Design the block that ends the forward travel of a robot's shoulder. It stands on the shoulder reducer's flange, which is 25 thick and 496 across. Measure from the shoulder axis and that flange's face.

Two neighbouring M12 bolt positions are yours, on radius 230 and 13.85° apart. The reducer's supplier will bore further holes in the flange if you ask.

A flat lug on the arm arrives with its face on a radial line, 17.5° from the midpoint between those bolts. It starts 14 mm above the flange and reaches out to radius 270. It must first squeeze a bought polyurethane buffer, 32 across and 40 long with an M8 stud, by a quarter, and then land on metal. The full load there is 77 kN. We need 1,000 a year.

The arm's hub sweeps inside radius 208, and the arm itself passes 50 mm above the flange.

A 77 kN landing needs solid metal, so the block is milled from S355 flat bar. It is 46 high, 4 mm under the passing arm, and starts at radius 211 to clear the hub.

Because the arm passes overhead, anvil and buffer sit side by side. The anvil is the inner 18 mm of the nose. Outside it the block is cut back 30 mm, so the 40 mm buffer stands 10 mm proud and gives its quarter before the lug lands. With the corner rounded, about 16 × 32 mm touches: 77,000 / 512 = 150 MPa, under half of yield.

The two M12 screws only hold the block down, with their heads sunk 12 mm. Two 20 mm dowels carry the load into the flange, one between the screws and one 13.5° toward the tail. The worse one takes about 51 kN, or 163 MPa in shear. Anvil and dowel holes are cut in one set-up, so that the lug lands flat.

CAD program (CadQuery, mm):

```python
"""Stop block."""

import math
import cadquery as cq

CLEARANCE = {12: 13.5}
COUNTERBORE = {12: 21}
REDUCER_FLANGE = 25
J2_BOLT_R = 230
J2_BOLTS = 26
BUFFER_SUNK = 30
NOSE, REACH, BUFFER_R, BUFFER_Z = 17.5, 270, 248, 30
STOP_R, STOP_TAIL = (211, 246), 17.5  # a block's inner radius and its tail's outer one; degrees from between its bolts to the tail
STOP_BLOCK_HIGH, STOP_SCREW_SEAT, ANVIL_WIDE = 46, 34, 18
STOP_DOWEL, STOP_DOWEL_R, STOP_DOWEL_ANGLE = (20, 50), 228, 13.5  # one between the bolts, one toward the tail


def polar(r, angle):
    return r * math.cos(math.radians(angle)), r * math.sin(math.radians(angle))


tail = -(NOSE + STOP_TAIL)

# y = 0 is the anvil's face, on the block
block = (
    cq.Workplane("XY")
    .moveTo(*polar(STOP_R[0], 0))
    .threePointArc(polar(STOP_R[0], tail / 2), polar(STOP_R[0], tail))
    .lineTo(*polar(STOP_R[1], tail))
    .threePointArc(polar((STOP_R[1] + REACH) / 2, tail / 2), polar(REACH, 0))
    .close()
    .extrude(STOP_BLOCK_HIGH)
    .edges("|Z")
    .fillet(2)
)

buffer_step = (
    cq.Workplane("XY")
    .box(50, BUFFER_SUNK + 1, STOP_BLOCK_HIGH + 6, centered=(True, False, True))
    .translate((STOP_R[0] + ANVIL_WIDE + 25, -BUFFER_SUNK, STOP_BLOCK_HIGH / 2))
)
buffer_hole = (
    cq.Workplane("XZ", origin=(BUFFER_R, -BUFFER_SUNK, BUFFER_Z))
    .circle(8 / 2)
    .extrude(16)
)
block = block.cut(buffer_step).cut(buffer_hole).rotate((0, 0, 0), (0, 0, 1), NOSE)

# Screws from the top
block = (
    block.copyWorkplane(cq.Workplane("XY", origin=(0, 0, STOP_BLOCK_HIGH)))
    .pushPoints([polar(J2_BOLT_R, s * 180 / J2_BOLTS) for s in (-1, 1)])
    .cboreHole(CLEARANCE[12], COUNTERBORE[12], STOP_BLOCK_HIGH - STOP_SCREW_SEAT)
)

# Blind reamed dowel holes from below
dowels = (
    cq.Workplane("XY")
    .pushPoints([polar(STOP_DOWEL_R, angle) for angle in (0, -STOP_DOWEL_ANGLE)])
    .circle(STOP_DOWEL[0] / 2)
    .extrude(STOP_DOWEL[1] - REDUCER_FLANGE + 2)
)

result = block.cut(dowels)
```
